Flail blades hang in pairs on a mower's rotor, and each pair swings on an M12 bolt between two ears. Please design the ear.

Datum: the rotor's axis. The rotor is a steel tube of 139.7 mm outside diameter and takes welding. The bolt lies parallel to the axis at 102 mm radius. The two ears of a pair stand 12 mm apart, with the blades and a 17 mm bush between them. Bolt head and nut clamp the ears onto the bush.

At 3,000 rpm each ear is pulled outward with about 2.4 kN, and stones add blows along the direction of rotation. The blades swing freely and reach 176 mm radius. Balance matters, so all ears should weigh the same. Yearly need: 2,560.

Blows along the rotation bend the ear at its root, so it widens from 34 mm at the top to about 51 mm at the tube. The foot is cut to a 139.9 mm circle. It sits on the tube with 0.1 mm of play and is welded along its outer face and round both ends. The inner face gets no weld: once both ears stand, the gap between them is 12 mm wide and 50 mm deep, too narrow for a torch. With a 5 mm fillet, 3.5 mm in the throat, the outer weld alone takes the steady pull and the ear's own 1.1 kN at 3,500 / (51 × 3.5) = 20 MPa, and the clamped bush keeps the ears from folding about it.

I use 8 mm S355. At the 12.5 mm bolt hole the ear is 39.7 mm wide, so the steady pull gives 2,400 / (27.2 × 8) = 11 MPa. The rest is reserve for stones and weld fatigue. The top ends 18 mm beyond the bolt, at 120 mm radius, well inside the blades' circle, and has 14 mm corners.

Laser cutting makes every ear alike in outline and mass, which helps the balance. Even 2,560 a year is a modest number for flat blanks this small, so no die is needed.

The model, in build123d:

```python
"""Flail lug. The origin lies on the bolt's axis, in the middle of the ear's thickness.
x runs along the rotor and z outward, so the rotor's axis is at z = -102."""

import math
from build123d import *

ROTOR_D = 139.7
FLAIL_PIN_R = 102
CUT = Mode.SUBTRACT


def outline(points, r=0, mode=Mode.ADD):
    """A polygon in the open sketch. Corners take radius r, or the third number of their point."""
    corners = [Vector(*p[:2]) for p in points]
    radii = [p[2] if len(p) > 2 else r for p in points]
    if sum(a.cross(b).Z for a, b in zip(corners, corners[1:] + corners[:1])) < 0:
        corners, radii = corners[::-1], radii[::-1]
    runs, edges = [], []
    for k, (p, radius) in enumerate(zip(corners, radii)):
        back, on = (corners[k - 1] - p).normalized(), (corners[(k + 1) % len(corners)] - p).normalized()
        half = math.radians(back.get_angle(on)) / 2
        runs.append((p + back * (radius / math.tan(half)), p + (back + on).normalized() * (radius / math.sin(half) - radius), p + on * (radius / math.tan(half))))
    for run, following, radius in zip(runs, runs[1:] + runs[:1], radii):
        edges += [Edge.make_three_point_arc(*run)] if radius else []
        edges += [Edge.make_line(run[2], following[0])] if (run[2] - following[0]).length > 1e-6 else []
    add(Face(Wire(edges)), mode=mode)


def holes(d, points):
    with Locations(*points):
        Circle(d / 2, mode=CUT)


FLAIL_LUG_T = 8

with BuildPart() as part:
    with BuildSketch(Plane.YZ):
        outline([(-28, -FLAIL_PIN_R + 50), (28, -FLAIL_PIN_R + 50), (17, 18, 14), (-17, 18, 14)])
        holes(ROTOR_D + 0.2, [(0, -FLAIL_PIN_R)])
        holes(12.5, [(0, 0)])
    extrude(amount=FLAIL_LUG_T / 2, both=True)

result = part.part
```
